This casing holds gear and motor of a robot arm's joint and passes 330 Nm of torque and 250 Nm of bending to its neighbour; heights run along the joint's axis from the output face. From below come a 134 mm bearing carrier and the gear's 110 mm ring, which seats at 52 under sixteen M5 screws on 100 mm and a 4 mm dowel; the motor's 112 mm plate sits at 60, with an 84 mm pilot and eight M4 screws on 103 mm. A side port, its axis at 89.3 and its face 86.7 from the joint's axis, takes a 118 mm pilot, twelve M5 screws on 132 mm and a 5 mm dowel; a seal wipes the lower end at 10, and a 150 mm lid closes the top on a plane slanted 16° that crosses the axis at 145, with six M3 screws 69.5 mm out; 100 a year.

A hollow T with a wall across it would waste most of a billet, and 100 a year don't pay for a die. I cast it in sand from A356 round one core, and mill the three ends. The web's motor side, its 84 mm bore and the gear's 110 mm seat on its underside are cast with stock and machined too, because sand leaves them too rough to seat and centre motor and gear.

The barrel is 150 mm outside with 5 mm walls, which lets the carrier through. In the plain barrel bending makes only 250 Nm / 79,900 mm³ = 3 MPa, so pouring sets the wall. The branch tapers from 144 mm at the joint's axis to 150 mm at its face, and a 4 mm radius blends the two.

The web is 11 mm thick once its motor side is faced. A 3 mm recess in it centres the gear's ring and leaves 8 mm; the M5 heads sink 5.2 mm from the motor's side, so that the motor's plate lies flat. The dowel hole has 0.2 mm of play, because the recess does the centring.

A 15 mm thick ring in the branch holds the port's threads. Six bosses inside the wall take the lid's screws.

The part in CadQuery (millimetres):

```python
"""Large housing."""

import math

import cadquery as cq

LEAD_IN = 0.5
CLOCK_PLAY = 0.2  # round a dowel that only clocks pieces which a pilot centres
PITCH = {3: 0.5, 5: 0.8}
CLEAR = {5: 5.5}
CAP_HEAD = {5: (8.5, 4)}  # ISO 4762: across, key

# z runs from the output face toward the lid; the branch points along +x.
d = 150
wall = 5
height = 89.3  # output face to the branch's axis
branch = 86.7  # own axis to the branch's face
seam = 10  # the housing begins here
rim = 145  # the slanted rim crosses the axis here
lid_screws = (30, 90, 150, 210, 270, 330)
seam_screws = (5, 12, 12, 132)  # thread, length, count, circle
gear_screws = (5, 25, 16, 100)  # web and circular spline to carrier
motor_screws = (4, 16, 8, 103)
flange_t = 4
pilot_d = 118
collar_t = 15  # the tapped ring inside the branch
gear_d = 110
gear_len = 42
hub_t = 10
web_t = 8
web_bore = 84

web_z = hub_t + gear_len
plate_z = web_z + web_t

RIM_SLANT, BRANCH_TAPER, CROTCH_R, CORE_R = 16, 6, 4, 2
LID_INSET = 5.5
LID_BOSS = 8.4
RIB_ANGLES, RIB_T, RIB_H, LID_BOSS_H, LID_SPOT, LID_THREAD = (105, 135, 225, 255), 4, 2, 17, 3, 9
GEAR_RECESS, HEAD_ROOM = 3, (0.5, 0.2)  # round and over a sunk cap screw's head


def tan(degrees):
    return math.tan(math.radians(degrees))


def polar(r, degrees):
    return r * math.cos(math.radians(degrees)), r * math.sin(math.radians(degrees))


def blind(d, depth, core_d, core_depth):
    """A hole that ends in the drill's point."""
    return (
        cq.Workplane("XZ")
        .polyline([
            (0, 0),
            (d / 2, 0),
            (d / 2, -depth),
            (core_d / 2, -depth),
            (core_d / 2, -core_depth),
            (0, -core_depth - core_d / 2 / tan(70)),
        ])
        .close()
        .revolve(360, (0, 0), (0, 1))
        .val()
    )


def tap(d, depth):
    """A blind thread; its core is drilled three pitches deeper."""
    return blind(d, depth, d - PITCH[d], depth + 3 * PITCH[d])


def ream(d, depth):
    """A blind dowel hole."""
    return blind(d, depth, d - 0.2, depth + 1)


def lid_places(z):
    """The lid's screws, on the slanted plane through z."""
    return [(x, y, z + x * tan(RIM_SLANT)) for x, y in (polar(d / 2 - LID_INSET, a) for a in lid_screws)]


def branch_cone(wall, length):
    root = d - BRANCH_TAPER - 2 * wall
    cone = cq.Solid.makeCone(root / 2, (root + BRANCH_TAPER * length / branch) / 2, length)
    return cq.Workplane(obj=cone).rotate((0, 0, 0), (0, 1, 0), 90).translate((0, 0, height))


def housing_skin():
    """Barrel and branch with their blend, all three ends left long."""
    return (
        cq.Workplane("XY")
        .cylinder(d + 60, d / 2)
        .rotate((0, 0, 0), (0, 0, 1), 180)
        .translate((0, 0, height))
        .union(branch_cone(0, branch + 12))
        .edges("%BSPLINE")
        .fillet(CROTCH_R)
    )


def housing_room(web):
    """The hollow of a housing before its port is bored: round a web at its finished size, ribs and the lid's bosses, and open at both ends of the barrel."""
    inner = d / 2 - wall
    low, top = height - (d + 120) / 2, height + (d + 120) / 2
    room = (
        cq.Workplane("XZ")
        .moveTo(0, low)
        .lineTo(inner, low)
        .lineTo(inner, web[0] - CORE_R)
        .tangentArcPoint((-CORE_R, CORE_R))
        .lineTo(web_bore / 2, web[0])
        .lineTo(web_bore / 2, web[1])
        .lineTo(inner - CORE_R, web[1])
        .tangentArcPoint((CORE_R, CORE_R))
        .lineTo(inner, top)
        .lineTo(0, top)
        .close()
        .revolve(360, (0, 0), (0, 1))
        .rotate((0, 0, 0), (0, 0, 1), 200)
    )

    cone = branch_cone(wall, branch - collar_t)
    for z, reach in ((web[1], 2 * d), (web[0], -2 * d)):
        side = cq.Workplane("XY", origin=(0, 0, z)).rect(4 * d, 4 * d).extrude(reach)
        pocket = (
            cone.intersect(side, clean=False)
            .edges()
            .filter(lambda e: e.Center().x > 1 and e.geomType() != "LINE")
            .fillet(CORE_R + 0.5)
        )
        room = room.union(pocket)

    # A boss that runs into the wall along +x.
    r = LID_BOSS / 2
    boss = (
        cq.Workplane("XY")
        .moveTo(3, -r)
        .lineTo(3, r)
        .lineTo(-0.2, r)
        .tangentArcPoint((0.2 - r, 0.2 - r))
        .lineTo(-r, -0.2)
        .tangentArcPoint((r - 0.2, 0.2 - r))
        .close()
        .extrude(LID_BOSS_H + 8)
    )
    for angle, place in zip(lid_screws, lid_places(rim - LID_BOSS_H)):
        room = room.cut(boss.rotate((0, 0, 0), (0, 0, 1), angle).translate(place))

    for angle in RIB_ANGLES:
        rib_top = rim + polar(inner, angle)[0] * tan(RIM_SLANT) - 4
        rib = (
            cq.Workplane("XY", origin=(inner - RIB_H, 0, web[1] - 1))
            .box(RIB_H + 1, RIB_T, rib_top - web[1] + 1, centered=(False, True, False))
            .rotate((0, 0, 0), (0, 0, 1), angle)
        )
        room = room.cut(rib)
    return room


# Barrel and branch, trimmed at the seam, the branch's face and the slanted rim
trim = (
    cq.Workplane("XZ")
    .polyline([
        (-d, seam),
        (branch, seam),
        (branch, rim + branch * tan(RIM_SLANT)),
        (-d, rim - d * tan(RIM_SLANT)),
    ])
    .close()
    .extrude(d, both=True)
)
body = housing_skin().intersect(trim).cut(housing_room((web_z - GEAR_RECESS, plate_z)))

# The pilot bore and the tapped ring that take an output flange or an end ring.
depth = collar_t + 1
pilot = (
    cq.Workplane("XZ", origin=(branch, 0, height))
    .polyline([
        (0, 0),
        (0, pilot_d / 2 + LEAD_IN),
        (-LEAD_IN, pilot_d / 2),
        (-depth, pilot_d / 2),
        (-depth, 0),
    ])
    .close()
    .revolve(360, (0, 0), (1, 0))
)
body = body.cut(pilot)

thread, length, count, circle = seam_screws
branch_face = cq.Workplane(cq.Plane(origin=(branch, 0, height), xDir=(0, 0, -1), normal=(1, 0, 0)))
seam_thread = tap(thread, length - flange_t + 2 * PITCH[thread])
seam_dowel = ream(thread, length - flange_t)  # clocks the seam; it has the size of the seam's screws
body = body.cut(
    branch_face.polarArray(circle / 2, 180 / count, 360, count).eachpoint(lambda loc: seam_thread.moved(loc), True)
).cut(
    branch_face.pushPoints([polar(circle / 2, 72 / count)]).eachpoint(lambda loc: seam_dowel.moved(loc), True)
)

lid_spot = cq.Solid.makeCylinder(2, LID_SPOT + 1, cq.Vector(0, 0, -LID_SPOT - 1))  # spot faces for the drill
lid_thread = tap(3, LID_THREAD)
body = body.cut(
    cq.Workplane("XY").pushPoints(lid_places(rim + 1)).eachpoint(lambda loc: lid_spot.moved(loc), True)
).cut(
    cq.Workplane("XY").pushPoints(lid_places(rim - LID_SPOT)).eachpoint(lambda loc: lid_thread.moved(loc), True)
)

# centres the circular spline
body = body.cut(cq.Workplane("XY", origin=(0, 0, seam)).circle(gear_d / 2).extrude(web_z - seam))

# It stands in the carrier, and clocks circular spline and housing. The pilots centre them, and the sixteen screws carry the torque.
gear_dowel = 4

gear_thread, _, gear_count, gear_circle = gear_screws
motor_thread, _, motor_count, motor_circle = motor_screws
result = (
    body.copyWorkplane(cq.Workplane("XY", origin=(0, 0, plate_z)))
    .polarArray(gear_circle / 2, 180 / gear_count, 360, gear_count)
    .cboreHole(CLEAR[gear_thread], CAP_HEAD[gear_thread][0] + HEAD_ROOM[0], gear_thread + HEAD_ROOM[1], web_t)
    .pushPoints([(gear_circle / 2, 0)])
    .hole(gear_dowel + CLOCK_PLAY, web_t)
    .polarArray(motor_circle / 2, 180 / motor_count, 360, motor_count)
    .hole(motor_thread, web_t + GEAR_RECESS)
)
```
